If the plasma torch of a cutting machine hits a tipped-up part, it must come loose before anything bends, and go back to the same place by hand. Design the piece that grips the torch and sits on the carrier plate.

The plate is steel, 12 mm thick, with a round end of 120 mm and a 56 mm hole in its middle. Take that hole's axis and the plate's top as datum. The torch weighs 1.2 kg; its barrel is 35 mm across, and its tip hangs 134 mm below. Six magnets of 12 × 5 mm are to hold the piece down; it should tip at about 9 N m. Three inductive switches of 12 mm lie in the plate on a 44 mm radius, at 90°, 210° and 330°, with their faces 1 mm below its top; their range is 4 mm on steel. They must notice a knock from any side. Spatter and heat come from below. 200 a year.

Nearly every surface is round about the torch, so I turn the flange from 6061 bar and anodise it black. Aluminium keeps the thrown mass low.

A spigot 6 mm deep enters the plate's hole with 0.1 mm of play all round. Its lower end is a cone, from 49.8 to 55.8 mm, which finds the hole when the torch is put back. The rim is 118 mm across, just inside the plate's edge. Torch, flange and magnets weigh about 2 kg, and these 20 N alone hold down 20 × 59 = 1,200 N mm. Tipping over that edge at 9 N m so needs about (9,000 − 1,200) / (6 × 59) = 22 N from each magnet, or 67 N at the torch's tip. The release value is still to be tested.

The magnets are glued flush into 12.1 mm pockets at a 46 mm radius, every 60° from 0°, so each switch falls midway between two. Nothing keys the flange's turn, though: put back 30° round, three magnets lie over the switches' holes, and the hold may fall towards 5 N m. It must go back with its set screw at 270°, straight opposite the switch at 90°. A tilt to any side lifts the rim off at least one switch. Aluminium cuts the switches' range to about 1.6 mm, so they see the seated rim at 1 mm and lose it after some 0.6 mm of lift.

The 35.2 mm bore guides the barrel over 60 mm, and one M6 set screw in the neck holds it.

CAD program (CadQuery, mm):

```python
"""Breakaway flange. Magnets hold it on the plate, a cone centres it; a knock on the torch from any side lifts it off one of the three switches."""

import math

import cadquery as cq

TORCH_D = 35
BREAKAWAY_D = 120
BREAKAWAY_SEAT = 56
FLANGE_RIM = 22
FLANGE_H = 54
MAGNET_H = 5
MAGNET_SEAT = 12.1
MAGNETS = [(46 * math.cos(math.radians(a)), 46 * math.sin(math.radians(a))) for a in range(0, 360, 60)]  # meant to let go at about 9 N m, still to be tested

r, seat, bore = BREAKAWAY_D / 2 - 1, BREAKAWAY_SEAT / 2 - 0.1, TORCH_D / 2 + 0.1
flange = (
    cq.Workplane("XZ")
    .polyline([(bore, -6), (seat - 3, -6), (seat, -1), (seat, 0), (r, 0), (r, FLANGE_RIM - 3), (r - 3, FLANGE_RIM), (38, FLANGE_RIM), (30, FLANGE_H - 16), (30, FLANGE_H), (bore, FLANGE_H)])
    .close()
    .revolve(360, (0, 0), (0, 1))
)
flange = flange.cut(cq.Workplane("XY").pushPoints(MAGNETS).circle(MAGNET_SEAT / 2).extrude(MAGNET_H))
flange = flange.cut(cq.Workplane("XZ").center(0, FLANGE_H - 8).circle(6 / 2).extrude(40))

result = flange
```
